Close a heated resin tank that is pumped down to vacuum and stirred from above; 150 a year. From the tank's centre: the shell is 280 mm outside with a 2.3 mm wall, a gasket lies round it from 282 to 304 mm, and four M10 studs stand on a 159 mm radius, at 40, 130, 220 and 310 degrees from the right, counted toward the rear. The next tank's lid is centred 375 mm away. A gearmotor giving 10 N·m, 15 at peak, stands on four M6 posts on a 73.5 mm square round the centre. The stirrer shaft, 15.9 mm, comes down 18 mm ahead of the centre, through a 28.6 x 6.4 mm seal and a bearing housing with a 2.5 mm spigot of the same diameter and M5 screws on a 37 mm square. Two G3/4 and five G1/4 fittings also need ports. Vacuum loads the lid with about 6 kN.

Vacuum alone would allow a thinner plate: 0.1 MPa over a 275 mm opening gives about 9 MPa in 15.9 mm of steel. The threads decide. Holes for posts and housing must stay blind or they would leak, and the deepest, for M6, leaves 1.9 mm at the drill's point. Stainless 304 bears resin and solvent.

The disc is 344 mm across, laser-cut, with the ports tapped in a jig. Seal and housing spigot share one bored seat, 9.4 mm deep, so that bearings and seal have one axis; a 17 mm hole passes the shaft. Four slots 13 mm wide, open at the rim, clear the studs. The ports lie round the motor's footprint, with the filling port 120 mm behind the centre. The bare lid weighs about 11 kg, which is heavy for one hand. With gearmotor, stirrer and fittings it comes to about 19 kg, so two people must lift it off.

The model, in FreeCAD:

```python
"""Stirrer lid."""

import FreeCAD as App
import Part
from FreeCAD import Vector

Z = Vector(0, 0, 1)
ORIGIN = Vector(0, 0, 0)

THREADS = {5: (5, 0.8, 4.2), 6: (6, 1, 5), "G1/4": (13.16, 1.337, 11.8), "G3/4": (26.44, 1.814, 24.5)}
LEAD_IN = 0.5
PLATE_16 = 15.88
STIR_MOTOR_PITCH = 73.5  # 90 mm parallel-shaft gearhead, PCD 104
STIR_MOTOR_OFFSET = 18
STIR_SEAL = (15.875, 28.6, 6.4)
LID_D = 344
BOLT_R = 159
CLAMP_ANGLES = (40, 130, 220, 310)
PORTS = dict(funnel=(0, 120), suction=(80, 45), vent=(50, -85), level=(-70, 85), gauge=(-110, 20), vacuum=(-20, -115), dryer=(-95, -85))
STIR_STUD = 8.5
STIR_AT = Vector(0, -STIR_MOTOR_OFFSET, 0)
STIR_SPIGOT = 2.5
STIR_SCREWS = 37


def drill(at, d, depth):
    return Part.makeCylinder(d / 2, depth, at, -Z)


def point_of(d):
    """Length of a 118 degree drill point."""
    return 0.3 * d


def tap_blind(at, size, depth):
    d, pitch, core = THREADS[size]
    floor = depth + 2.5 * pitch
    point = Part.makeCone(core / 2, 0, point_of(core), at - Z * floor, -Z)
    return [drill(at, d, depth), drill(at, core, floor), point]


def seat(at, d, depth):
    """A bore for a bearing, seal or pilot, with its lead-in."""
    return [Part.makeCone(d / 2 + LEAD_IN, d / 2, LEAD_IN, at, -Z), drill(at, d, depth)]


def clamp_slot(angle, width):
    """A slot for a clamp bolt, open at the rim."""
    end = Part.makeCylinder(width / 2, PLATE_16, Vector(BOLT_R, 0, -PLATE_16))
    run = Part.makeBox(20, width, PLATE_16, Vector(BOLT_R, -width / 2, -PLATE_16))
    return end.fuse(run).removeSplitter().rotated(ORIGIN, Z, angle)


def square(pitch, about=ORIGIN):
    half = pitch / 2
    return [about + Vector(x, y, 0) for x in (-half, half) for y in (-half, half)]


# The seam of the rim lies in the first clamp slot
lid = Part.makeCylinder(LID_D / 2, PLATE_16, Vector(0, 0, -PLATE_16)).rotated(ORIGIN, Z, CLAMP_ANGLES[0])

cuts = [clamp_slot(angle, 13) for angle in CLAMP_ANGLES]
for port, (x, y) in PORTS.items():
    size = "G3/4" if port in ("funnel", "suction") else "G1/4"
    cuts.append(drill(Vector(x, y, 0), THREADS[size][0], PLATE_16))

cuts += seat(STIR_AT, STIR_SEAL[1], STIR_SPIGOT + LEAD_IN + STIR_SEAL[2])
cuts.append(drill(STIR_AT, 17, PLATE_16))
for at in square(STIR_SCREWS, STIR_AT):
    cuts += tap_blind(at, 5, 9.5)
for at in square(STIR_MOTOR_PITCH):
    cuts += tap_blind(at, 6, STIR_STUD + 1.5)

result = lid.cut(cuts).removeSplitter()
Part.show(result)
```
